A ball screw's fixed bearing sits in an end block, and a belt-drive case is fitted on the same block. One part must clamp the bearing and centre the case. Datum: the block's outer face.

- Recess in the block: 56 mm diameter, 2.5 mm deep. The bearing's outer ring, 35 mm in diameter, stands 0.2 mm above the recess floor.
- Four M4 threads in the recess floor, at ±16 × ±16 mm, for screws tightened to about 2.5 kN each.
- A locknut 25 mm in diameter turns inside, on the inner ring.
- Case: floor 8 mm thick with a 56 mm bore, slipped on from outside. A pulley hub 34 mm in diameter begins 6 mm out.
- Screw thrust: up to 2,000 N either way.
- Oil mist and belt dust; 400 a year.

The clamping force must reach the outer ring alone, so the part rests on the bearing and leaves 0.2 mm under it. That makes it a ring in bending. The screws pull at 22.6 mm radius and the bearing pushes back at about 16 mm.

Four screws at 2.5 kN give 10,000 × 6.6 / 2π = 10.5 N m in the section. At a screw hole 9 × 5 mm of metal remain, so the stress is about 280 MPa. Common aluminium would yield there; C45 holds.

The 29 mm eye clears the locknut by 2 mm all round. The outside is 55.97 mm, which slips into the recess and stands 2.7 mm out of the block to centre the case. Chamfers lead both in.

Outside and eye are turned from bar in one chucking, so they are concentric. The four holes are drilled in a jig.

The model, in CadQuery:

```python
"""Bearing ring. Clamps the fixed bearing's outer ring with four screws of its own, and centres the belt-drive case.

Z = 0 is the face that rests on the bearing, 2.3 mm below the block's outer face. Z points out of the block.
"""

import cadquery as cq

LEAD_IN = 0.5  # chamfer on seats, spigots and shaft ends
SLIP = 0.03
CLEAR = {3: 3.4, 4: 4.5, 5: 5.5, 6: 6.6, 8: 9}
PILOT = 56
THICK, EYE, BOLTS = 5, 29, 16

result = (
    cq.Workplane("XY")
    .circle((PILOT - SLIP) / 2)
    .circle(EYE / 2)
    .extrude(THICK)
    .edges(cq.selectors.RadiusNthSelector(0))
    .chamfer(0.3)
    .edges(cq.selectors.RadiusNthSelector(-1))
    .chamfer(LEAD_IN)
    .faces(">Z")
    .workplane(origin=(0, 0, THICK))
    .rect(2 * BOLTS, 2 * BOLTS, forConstruction=True)
    .vertices()
    .hole(CLEAR[4])
)
```
